A greenhouse vehicle looks ahead with a safety laser scanner, which sits in a window of its front skirt. This part holds the scanner and keeps water out of the body behind it. 30 a year.

Datum: middle of the window's sill, on the skirt's inner face and the floor plate's top.
- The steel skirt is 2 thick. Its window is 180 wide and 88 high, starting at the sill.
- The scanner is 106 wide, 80 high and 102 deep, and weighs 0.67 kg. Its underside sits 2 above the floor and its back 80 behind the datum.
- Its back has four M5 threads, 10 deep, at ±30 across and at 10 and 32 up. They are reached from inside the body.
- Its beam turns about an axis 24 behind the datum and needs a free view of 65° to each side.
- A 7 mm cable leaves the scanner's left side, 24 up and 50 behind the datum, and must pass into the body through a grommet that needs a 22 mm hole.
- Free room: 200 wide, 130 high, 150 deep.

The part has to be a rigid seat and a watertight box at once. I fold it from 3 mm DC01, because the scanner hangs on the back wall alone. Back wall, roof and two sides come from one laser-cut blank with three folds. The floor plate serves as the sill, so there is no fourth fold. The corners are welded shut, and the open edges are welded to skirt and floor.

Outside it is 190 wide, 93 high and 83 deep, which puts the inner face of the back wall at 80, where the scanner's back must lie. The sides stand 92 from the middle, but the skirt's window is narrower: its edges stand 90 from the middle, and the skirt's outer face lies 24 + 2 = 26 ahead of the beam's axis. That leaves atan(90 / 26) = 74° to each side, where the scanner needs 65°. The roof clears the scanner by 8 mm.

Four 5.5 mm holes take the M5 screws from inside the body. They are 0.5 mm wider than the screws, and water would seep through that gap into the body, so each screw gets an M5 bonded sealing washer, 1 mm thick, under its head. An M5 x 12 screw then reaches 12 - 3 - 1 = 8 mm into the scanner's threads, which are 10 deep. A 22 mm hole in the left side takes the grommet, level with the scanner's outlet.

CAD program (FreeCAD, mm):

```python
"""Scanner niche."""

import FreeCAD as App
import Part
from FreeCAD import Vector

WELD_GAP = 0.1


class SCANNER:  # it scans 178 above the ground that the vehicle stands on
    base = 38
    lift = 2
    screws = (60, 22)
    lead = (22, 30)


class NICHE:  # holds the scanner in a window of the front skirt
    width = 190
    height = 93
    depth = 83
    t = 3


GROMMET_HOLE = 22
CLEARANCE = {3: 3.4, 4: 4.5, 5: 5.5, 6: 6.6, 8: 9, 10: 11, 12: 13.5}


def corners(w, h):
    return [(a * w / 2, b * h / 2) for a in (-1, 1) for b in (-1, 1)]


def rounded(across, along, height, r):
    """A block on the ground, with its two top edges along y rounded."""
    block = Part.makeBox(across, along, height, Vector(-across / 2, -along / 2, 0))
    edges = [e for e in block.Edges
             if abs(e.CenterOfMass.z - height) < 0.01 and abs(abs(e.CenterOfMass.x) - across / 2) < 0.01]
    return block.makeFillet(r, edges)


def folded(across, along, height, t):
    """A sheet bent down at both sides, with walls that run on towards the corners."""
    sheet = rounded(across, along - 4 * t, height, 2 * t).cut(
        rounded(across - 2 * t, along - 4 * t, height - t, t))
    wall = along - 2 * t - 2 * WELD_GAP
    walls = [Part.makeBox(t, wall, height - 2 * t - 1, Vector(x, -wall / 2, 0))
             for x in (-across / 2, across / 2 - t)]
    return sheet.multiFuse(walls).removeSplitter()


def tray(length, width, height, t):
    """A tray upside down; its walls meet at the corners, which are welded shut."""
    ends = folded(length, width, height, t)
    sides = folded(width, length, height, t).rotated(Vector(0, 0, 0), Vector(0, 0, 1), 90)
    return sides.fuse(ends).removeSplitter()


def make_scanner_niche():
    """Back wall, roof and sides; the floor plate is its sill. y points up, and z from the skirt into the body."""
    n = NICHE
    blank = tray(n.width, 2 * n.height, n.depth, n.t)
    lower_half = Part.makeBox(n.width + 2, n.height + 1, n.depth + 2,
                              Vector(-n.width / 2 - 1, -n.height - 1, -1))
    part = blank.cut(lower_half)

    # a bonded washer under each screw's head seals its hole
    holes = [Part.makeCylinder(CLEARANCE[5] / 2, n.t,
                               Vector(u, SCANNER.lift + SCANNER.base / 2 + v, n.depth - n.t))
             for u, v in corners(*SCANNER.screws)]
    y, z = SCANNER.lead
    outlet = Vector(-n.width / 2, SCANNER.lift + y, n.depth - n.t - z)
    holes.append(Part.makeCylinder(GROMMET_HOLE / 2, n.t, outlet, Vector(1, 0, 0)))
    return part.cut(holes).removeSplitter()


result = make_scanner_niche()
Part.show(result)
```
